This side frame carries the three left wheels of a push-along toy rover and imitates a rocker and bogie. 50,000 a year.

Datum: x rearward from mid-wheelbase, y outward from the centre plane, z up from the floor (mm).

- Wheel pins: 2.5 shank, head 5 × 1, at x = −52, 4 and 52, z = 19.5; the heads bear at y = 29.8.
- Wheels: 39 across, cups open inboard, 32 inside. Rims lie at y = 39 (front) and 33; hubs start 5.5 further out. End play 0.4.
- Body: flat lands at y = 28.4. Bosses 5.6 across reach y = 31.5 at (x, z) = (2.5, 63.5), (28, 47.8), (4, 27) and (52, 27), cored for 2.6 × 8 screws with 4.9 heads.
- The upper two screws get round covers, 9.7 across, with two barbed legs 4.4 from centre.
- Load: 67 N outward on any wheel.

The frame has to join four screws and three axles, one of them well ahead of the screws. I make it as one ABS injection moulding, cored from inboard with every bore along the draw, so the mould needs no slides.

Pockets leave walls of 1.6 mm in the bogie's bar, 2.2 mm in the front leg and 2.8 mm in the rocker. The link from rocker to bogie keeps 1.3 mm on its outer face. Two rings, 14.6 mm across, hold the upper screws on 1.6 mm seats, with 10 mm recesses and leg windows for the covers. The lower screws sit 7.5 mm above their axles, inside the wheel cups, so an outward pull has a short lever.

The axle bosses end at y = 44.1 and 38.1, which gives the 0.4 mm end play. Pin heads sink into 1.4 mm recesses.

A strut under the front ring closes the frame toward the other screws. The front leg stays the weak spot: it is estimated to yield from 25 to 30 N and to keep a set at 67 N, still to be tested.

The model, in FreeCAD:

```python
"""Left frame."""

import FreeCAD as App
import Part
from FreeCAD import Vector
from math import copysign, degrees, radians, tan

RIB = 1.2
DRAFT, FINE_DRAFT = 1, 0.6
PLAY = 0.3
BIG_HEAD = 4.9
BIG_CLEAR = 2.9
BIG_BOSS_D = 5.6
SEAT = 1.6
WHEEL_R = 19.5
FRONT_X, MIDDLE_X, REAR_X = -52, 4, 52
FRONT_RIM_Y, RIM_Y = 39, 33
HUB_Z = 5.5
END_PLAY = 0.4
PIN_D = 2.5
PIN_HEAD_D = 5
PIN_SEAT_Y = 29.8
FRAME_Y, LEG_Y, DROP_Y, BAR_Y, BLOCK_Y, RING_Y = 28.4, 36, 31.6, 35.6, 37, 37.6
FRAME_WALL, LEG_WALL, ROCKER_WALL = 1.6, 2.2, 2.8
LEG_RIBS, LEG_SLOPE = [(-49, 30), (-26, 50)], 42
ROCKER_AT, BOGIE_AT, RING_R, PLUG_D = (2.5, 63.5), ((MIDDLE_X + REAR_X) / 2, 47.8), 7.3, 10
FRAME_BOSS_Y = 31.5
RING_POCKET = 2.9
CATCH_X = 4.5
CATCH_W = 2.4
CATCH_BARB = 0.4
FOOT_HALF, FOOT_TOP_Z, DROP_HALF, DROP_BOSS_D = 4.5, 27.2, 4, 8.4
LEG_SCREW_Z, LEG_BOSS_D = 27, 9  # inside its wheel each drop leg is screwed to the body
STRUT, STRUT_Y = [(0, 51), (8, 51), (8, 62), (-6.5, 60), (-6.5, 56.5), (0, 52)], 34.6
KNEE_TOP, KNEE_BOTTOM, ROCKER_SLOPE, ROCKER_HALF = (-17.6, 63), (-16, 52.8), 16, 4.3
ROCKER_BANDS = [(-15.8, 4), (-10.2, 2.8)]  # place along the rocker, width
LINK = [(5, 59), (14, 61), (18.5, 59.5), (23, 51), (34.5, 52), (30.5, 61.5), (23, 66.5), (5, 68)]
BLOCK_L, BLOCK_H, BLOCK_OUT, BAND_W, BAND_OUT, BAR_H = 11, 9.6, 23.5, 3, 12, 7.2


def lean(length, angle=FINE_DRAFT):
    return length * tan(radians(angle))


DROPS = (MIDDLE_X, REAR_X)


def outline(points, corner=0):
    """A polygon, anticlockwise, with rounded corners.

    Each corner is (centre, radius, inward normal of the side before, of the side after);
    the radius is negative at a re-entrant corner and 0 at a sharp one."""
    turn = sum(a[0] * b[1] - b[0] * a[1] for a, b in zip(points, [*points[1:], points[0]]))
    points = [Vector(p[0], p[1], 0) for p in (points if turn > 0 else points[::-1])]
    normals = [Vector(a.y - b.y, b.x - a.x, 0).normalize() for a, b in zip(points, points[1:] + points[:1])]
    corners = []
    for p, before, after in zip(points, normals[-1:] + normals[:-1], normals):
        radius = copysign(corner, before.cross(after).z) if corner else 0
        centre = p + (before + after) * (radius / (1 + before.dot(after)))
        corners.append((centre, radius, before, after))
    return corners


def oblong(x0, x1, y0, y1, corner=0):
    return outline([(x0, y0), (x1, y0), (x1, y1), (x0, y1)], corner)


def round_top(body, height, radius):
    return body.makeFillet(radius, [e for e in body.Edges if abs(e.CenterOfMass.z - height) < 1e-3])


def pad(shape, height, taper=FINE_DRAFT, edge=0):
    """An outline raised from the XY plane, with draft and a rounded top edge."""
    inset = lean(height, taper)
    up = Vector(0, 0, height)
    corners = []
    for centre, radius, before, after in shape:
        if radius:
            feet = [centre - n * radius for n in (before, after)]
            heads = [centre - n * (radius - inset) + up for n in (before, after)]
            spin = (centre, Vector(0, 0, radius), degrees(before.getAngle(after)))
        else:
            feet = [centre] * 2
            heads = [centre + (before + after) * (inset / (1 + before.dot(after))) + up] * 2
            spin = None
        corners.append((feet, heads, spin))

    sides, root, top = [], [], []
    for (feet, heads, spin), (next_feet, next_heads, _) in zip(corners, corners[1:] + corners[:1]):
        if spin:
            sides.append(Part.makeLine(feet[0], heads[0]).revolve(*spin))
            root.append(Part.Vertex(feet[0]).revolve(*spin))
            top.append(Part.Vertex(heads[0]).revolve(*spin))
        a, b, c, d = feet[1], next_feet[0], next_heads[0], heads[1]
        sides.append(Part.Face(Part.makePolygon([a, b, c, d, a])))
        root.append(Part.makeLine(a, b))
        top.append(Part.makeLine(d, c))
    shell = Part.makeShell([*sides, Part.Face(Part.Wire(root)), Part.Face(Part.Wire(top))])
    shell.sewShape()
    body = Part.makeSolid(shell)
    return round_top(body, height, edge) if edge else body


def turned(profile, at, level=0, way=1):
    """A solid of revolution about an upright axis, from corners (r, height); way -1 turns it upside down."""
    points = [Vector(at[0] + r, at[1], level + way * h) for r, h in profile]
    face = Part.Face(Part.makePolygon([*points, points[0]]))
    return face.revolve(Vector(at[0], at[1], 0), Vector(0, 0, 1), 360)


def peg(d, height, at, taper=FINE_DRAFT, tip=0):
    """A round boss or core pin of diameter d at its root, with a chamfered tip."""
    r = d / 2 - lean(height, taper)
    end = [(r, height - tip), (r - tip, height)] if tip else [(r, height)]
    return turned([(0, 0), (d / 2, 0), *end, (0, height)], at)


def hole(d, depth, at, taper=0, mouth=0.3, level=0, way=1):
    """A cored hole with a lead-in at its mouth."""
    profile = [(0, 0), (d / 2 + mouth, 0), (d / 2, mouth), (d / 2 - lean(depth, taper), depth), (0, depth)]
    return turned(profile, at, level, way)


AXLES = [(FRONT_X, FRONT_RIM_Y), (MIDDLE_X, RIM_Y), (REAR_X, RIM_Y)]


def leg_foot(axle, d):
    """The outline round a drop leg's axle and its screw."""
    left, right = Vector(-1, 0, 0), Vector(1, 0, 0)
    return [(Vector(axle, WHEEL_R, 0), d / 2, right, left), (Vector(axle, LEG_SCREW_Z, 0), d / 2, left, right)]


def make_left_frame():
    """A rigid rocker and bogie with dummy pivots, cored from inboard. Outboard is -y here: the brief's y is the model's with its sign turned.

    It is drawn lying on its inboard face, outboard up, and stood up at the end."""
    x, z = BOGIE_AT
    rocker = App.Placement(Vector(*ROCKER_AT, 0), App.Rotation(Vector(0, 0, 1), ROCKER_SLOPE)).toMatrix()
    foot_front, foot_back = FRONT_X - FOOT_HALF, FRONT_X + FOOT_HALF
    leg = [(foot_front + 0.2, FOOT_TOP_Z - 3), (foot_back - 0.2, FOOT_TOP_Z - 3), (foot_back - 0.2, FOOT_TOP_Z - 1.2), KNEE_BOTTOM, KNEE_TOP,
           (foot_front + 0.2, FOOT_TOP_Z + 0.2)]
    foot = outline([(foot_front, FOOT_TOP_Z - 0.5), (foot_front, WHEEL_R - 2.5), (foot_front + 2, WHEEL_R - FOOT_HALF),
                    (foot_back - 2, WHEEL_R - FOOT_HALF), (foot_back, WHEEL_R - 2.5), (foot_back, FOOT_TOP_Z - 2), (FRONT_X, FOOT_TOP_Z + 0.8)], 1)

    def block(side, wall=0, corner=0):
        half_l, half_h = BLOCK_L / 2 - wall, BLOCK_H / 2 - wall
        middle = x + side * BLOCK_OUT
        return oblong(middle - half_l, middle + half_l, z - half_h, z + half_h, corner)

    solids = [
        pad(outline(leg, 1), LEG_Y - FRAME_Y, DRAFT, 0.7),
        pad(foot, FRONT_RIM_Y + HUB_Z - END_PLAY - FRAME_Y, FINE_DRAFT, 0.5),
        pad(oblong(-21.5, 0, -ROCKER_HALF, ROCKER_HALF), BAR_Y - FRAME_Y, DRAFT, 0.8).transformed(rocker),
    ]
    for place, width in ROCKER_BANDS:
        band = pad(oblong(place - width / 2, place + width / 2, -5, 5, 1.2), BLOCK_Y - FRAME_Y - 0.4, DRAFT, 0.9)
        solids.append(band.transformed(rocker))
    solids.append(pad(outline(LINK, 1.5), BAR_Y - FRAME_Y - 0.3, DRAFT, 0.6))
    solids.append(pad(oblong(x - BLOCK_OUT, x + BLOCK_OUT, z - BAR_H / 2, z + BAR_H / 2), BAR_Y - FRAME_Y, DRAFT, 0.6))
    # A strut under the rocker's ring closes the frame, so that a pull on the front wheel reaches all the screws
    solids.append(pad(outline(STRUT), STRUT_Y - FRAME_Y, DRAFT, 0.4))
    for side in (-1, 1):
        solids.append(pad(block(side, corner=1.2), BLOCK_Y - FRAME_Y, DRAFT, 0.8))
        solids.append(pad(oblong(x + side * BAND_OUT - BAND_W / 2, x + side * BAND_OUT + BAND_W / 2, z - 4.6, z + 4.6, 0.9),
                          BLOCK_Y - FRAME_Y - 0.2, DRAFT, 0.6))
    for axle in DROPS:
        solids.append(pad(oblong(axle - DROP_HALF, axle + DROP_HALF, WHEEL_R, z - 3), DROP_Y - FRAME_Y, DRAFT, 0.4))
        solids.append(pad(leg_foot(axle, LEG_BOSS_D), BAR_Y - FRAME_Y, DRAFT, 0.4))
        solids.append(peg(DROP_BOSS_D, RIM_Y + HUB_Z - END_PLAY - FRAME_Y, (axle, WHEEL_R), DRAFT, 0.4))
    for at in (ROCKER_AT, BOGIE_AT):
        solids.append(round_top(peg(2 * RING_R, RING_Y - FRAME_Y, at, DRAFT), RING_Y - FRAME_Y, 0.7))

    # Pockets; what stays between them are the ribs
    cuts = []
    deep = BAR_Y - FRAME_WALL - FRAME_Y
    inner = [p + (a + b) * (LEG_WALL / (1 + a.dot(b))) for p, _, a, b in outline(leg)]
    channel = Part.Face(Part.makePolygon([*inner, inner[0]]))
    for at in LEG_RIBS:
        rib = Part.makeBox(FRAME_WALL, 30, 2, Vector(-FRAME_WALL / 2, -15, -1))
        rib.rotate(Vector(0, 0, 0), Vector(0, 0, 1), LEG_SLOPE)
        rib.translate(Vector(*at, 0))
        channel = channel.cut(rib)
    for pocket in sorted(channel.Faces, key=lambda f: f.CenterOfMass.x)[1:]:
        corners = [(v.X, v.Y) for v in pocket.OuterWire.OrderedVertexes]
        cuts.append(pad(outline(corners), LEG_Y - LEG_WALL - FRAME_Y, DRAFT))
    slot = ROCKER_HALF - ROCKER_WALL
    cuts.append(pad(oblong(-19, -RING_R - 2.5, -slot, slot, 1.4), BAR_Y - ROCKER_WALL - FRAME_Y, DRAFT).transformed(rocker)
                if FINE_DRAFT == DRAFT else
                pad(oblong(-19, -RING_R - 2.5, -slot, slot, 1.4), BAR_Y - ROCKER_WALL - FRAME_Y, DRAFT, 0.6).transformed(rocker))
    cuts.append(pad(outline([(2.6, z), (5.4, z), (5.4, 57), (-1, 57), (2.6, 53.6)]), STRUT_Y - LEG_WALL - FRAME_Y, DRAFT))
    pockets = [outline([(12, 63), (14.4, 63.3), (20.2, 61.4), (24, 54.6), (30.8, 54.6), (28.5, 60), (22.2, 64.1), (12, 64.9)]),
               *(block(s, FRAME_WALL) for s in (-1, 1)),
               *(oblong(x + s * near, x + s * far, z - 2, z + 2) for s in (-1, 1)
                 for near, far in ((RING_R + 0.2, BAND_OUT - RIB / 2), (BAND_OUT + RIB / 2, BLOCK_OUT - BLOCK_L / 2)))]
    for pocket in pockets:
        cuts.append(pad(pocket, deep, DRAFT))
    cuts.append(pad(outline([(foot_front + 1.8, WHEEL_R + 3.9), (foot_back - 1.8, WHEEL_R + 3.9), (foot_back - 1.8, FOOT_TOP_Z - 0.6),
                             (FRONT_X + 0.6, FOOT_TOP_Z + 2.6), (foot_front + 1.8, FOOT_TOP_Z - 0.5)]), deep, DRAFT))
    cuts.append(pad(oblong(foot_front + 2, foot_back - 2.6, WHEEL_R + 4.1, FOOT_TOP_Z - 1.4, 0.5),
                    FRONT_RIM_Y + HUB_Z - END_PLAY - FRAME_Y - FRAME_WALL))

    # Bores for the wheel pins, with their heads sunk
    for axle, rim in AXLES:
        cuts.append(hole(PIN_HEAD_D + 0.4, PIN_SEAT_Y - FRAME_Y, (axle, WHEEL_R)))
        length = rim + HUB_Z - END_PLAY - PIN_SEAT_Y
        cuts.append(hole(PIN_D + PLAY + 2 * lean(length), length, (axle, WHEEL_R), FINE_DRAFT, level=PIN_SEAT_Y - FRAME_Y))

    # Each ring takes a boss of the body from inboard, and a screw and a plug from outboard
    for at in (ROCKER_AT, BOGIE_AT):
        cuts.append(hole(BIG_BOSS_D + PLAY, FRAME_BOSS_Y - FRAME_Y, at, FINE_DRAFT))
        for s in (-1, 1):  # windows for the plug's legs, and ledges for their barbs
            opening = oblong(s * (BIG_BOSS_D / 2 - 0.3), s * (CATCH_X + 0.05), -CATCH_W / 2 - 0.4, CATCH_W / 2 + 0.4)
            cuts.append(pad(opening, FRAME_BOSS_Y + SEAT - FRAME_Y).translated(Vector(*at, 0)))
            ledge = oblong(s * (CATCH_X - 1), s * (CATCH_X + CATCH_BARB + 0.5), -CATCH_W / 2 - 0.5, CATCH_W / 2 + 0.5)
            cuts.append(pad(ledge, RING_POCKET).translated(Vector(*at, 0)))
        cuts.append(peg(BIG_CLEAR, RING_Y - FRAME_Y, at, 0))
        cuts.append(hole(PLUG_D, RING_Y - FRAME_BOSS_Y - SEAT, at, FINE_DRAFT, 0.5, RING_Y - FRAME_Y, -1))

    # The foot of each drop leg takes a boss and a screw too, but no plug: the wheel hides the screw
    for axle in DROPS:
        at = (axle, LEG_SCREW_Z)
        cuts.append(hole(BIG_BOSS_D + PLAY, FRAME_BOSS_Y - FRAME_Y, at, FINE_DRAFT))
        cuts.append(peg(BIG_CLEAR, BAR_Y - FRAME_Y, at, 0))
        cuts.append(hole(BIG_HEAD + 0.5, BAR_Y - FRAME_BOSS_Y - SEAT, at, FINE_DRAFT, level=BAR_Y - FRAME_Y, way=-1))

    frame = solids[0]
    for solid in solids[1:]:
        frame = frame.fuse(solid)
    frame = frame.removeSplitter()
    for shape in cuts:
        frame = frame.cut(shape)
    frame = frame.removeSplitter()
    upright = App.Placement(Vector(0, -FRAME_Y, 0), App.Rotation(Vector(1, 0, 0), 90))
    return frame.transformed(upright.toMatrix())


result = make_left_frame()
Part.show(result)
```
